- Job: anchor one M8 carriage screw in the laminated iron core of a linear motor's moving coil.
- Datum: the screw's axis where it meets the core's back. A 2 mm face plate with an 8.5 mm hole lies on the back. The screw may reach 14 mm below it.
- Below the back is a 6.5 mm deep yoke, then a tooth 13.5 mm wide, centred on the axis. The sheets, 0.5 mm thick, can be stamped with a pocket of any outline.
- Three nuts sit in a row across the 135 mm stack. Together they may interrupt at most 45 mm of it, so that flux can pass.
- Loads: 1,058 N of magnetic pull tries to draw the nut out through the back. The screw clamps nut to plate with about 26,600 N.
- The nut goes in from the side while the sheets are being stacked.
- 24,000 a year.

The pull calls for a shoulder under the iron, and the clamp load for a wide seat against the plate. A T section gives both. At 24,000 a year it is pressed and sintered to shape. Only the M8 hole, which runs across the pressing direction, is drilled and tapped.

- **Neck:** 13 mm wide and 2 mm deep, ending at the core's back. About 80.7 mm² bears on the plate, which makes 330 MPa. That is high, so the steel grade must be chosen for it.
- **Flange:** 16 mm wide, from 2 to 5 mm deep, inside the yoke. After the corner radii about 20 mm² bears on the sheets, at 53 MPa.
- **Stem:** 10.4 mm wide, down to 14 mm, for the full thread. It leaves about 1.5 mm of tooth on each side.

The nut is 11.9 mm long, so three stay well inside the 45 mm. Bevelled ends lead it into the pocket.

The part in FreeCAD (millimetres):

```python
"""Wide core nut."""

import FreeCAD as App
import Part
from FreeCAD import Vector

WIDE = 0  # the pairs below are (wide, narrow)
EDGE_BREAK = 0.3
FACE_T = (2, 1.5)
BOLT = (8, 4)  # the carriage's screws: M8 and M4, ISO 261
BOLT_DEPTH = (16, 8)
CORNER_R = 0.25
NUT_L = (12, 6)  # across the stack, with its play
NUT_NECK = ((13, 2), (7, 1.5))  # width, as across the flats of ISO 4032, and depth of its foot under the core's back
NUT_FLANGE = ((16, 5), (9, 5))
NUT_STEM = ((10.4, BOLT_DEPTH[WIDE] - FACE_T[WIDE]), None)
NUT_PLAY = 0.05  # a side, filled with glue
LEAD_IN, LEAD_IN_LAND = 0.4, 0.2


def hung(*steps, y=0, inset=0):
    """Rectangles that hang one under the other from z = 0, each by its width and the depth of its foot.

    The wire lies at y, with all its sides moved inwards by inset.
    """
    steps = [step for step in steps if step]
    right = []
    top = inset
    for i, (width, foot) in enumerate(steps):
        widens = i + 1 < len(steps) and steps[i + 1][0] > width
        foot += inset if widens else -inset
        x = width / 2 - inset
        right += [Vector(x, y, -top), Vector(x, y, -foot)]
        top = foot
    left = [Vector(-p.x, y, p.z) for p in reversed(right)]
    return Part.makePolygon(right + left + right[:1])


def nut_section(u, y=0, inset=0):
    """The flange carries the core's pull. The neck ends at the core's back, so that the screw clamps it to the face plate."""
    return hung(NUT_NECK[u], NUT_FLANGE[u], NUT_STEM[u], y=y, inset=inset)


def nut_blank(u):
    """As pressed, with a lead-in at each end; z = 0 is the core's back."""
    half = NUT_L[u] / 2 - NUT_PLAY - LEAD_IN
    body = Part.Face(nut_section(u, -half)).extrude(Vector(0, 2 * half, 0))
    corners = [e for e in body.Edges if e.BoundBox.YLength > half]
    body = body.makeFillet(CORNER_R, corners)

    lead_in = Part.makeLoft(
        [
            nut_section(u, half, LEAD_IN_LAND),
            nut_section(u, half + LEAD_IN, LEAD_IN_LAND + LEAD_IN),  # 45 degrees
        ],
        True,
        True,
    )
    other_end = lead_in.mirror(Vector(0, 0, 0), Vector(0, 1, 0))
    return body.multiFuse([lead_in, other_end]).removeSplitter()


u = WIDE

nut = nut_blank(u)
bolt_r = BOLT[u] / 2
depth = nut.BoundBox.ZLength
hole = Part.makeCylinder(bolt_r, depth + 2, Vector(0, 0, -depth - 1))
counter_sink = Part.makeCone(bolt_r, bolt_r + EDGE_BREAK, EDGE_BREAK, Vector(0, 0, -EDGE_BREAK))

result = nut.cut(hole).cut(counter_sink)
Part.show(result)
```
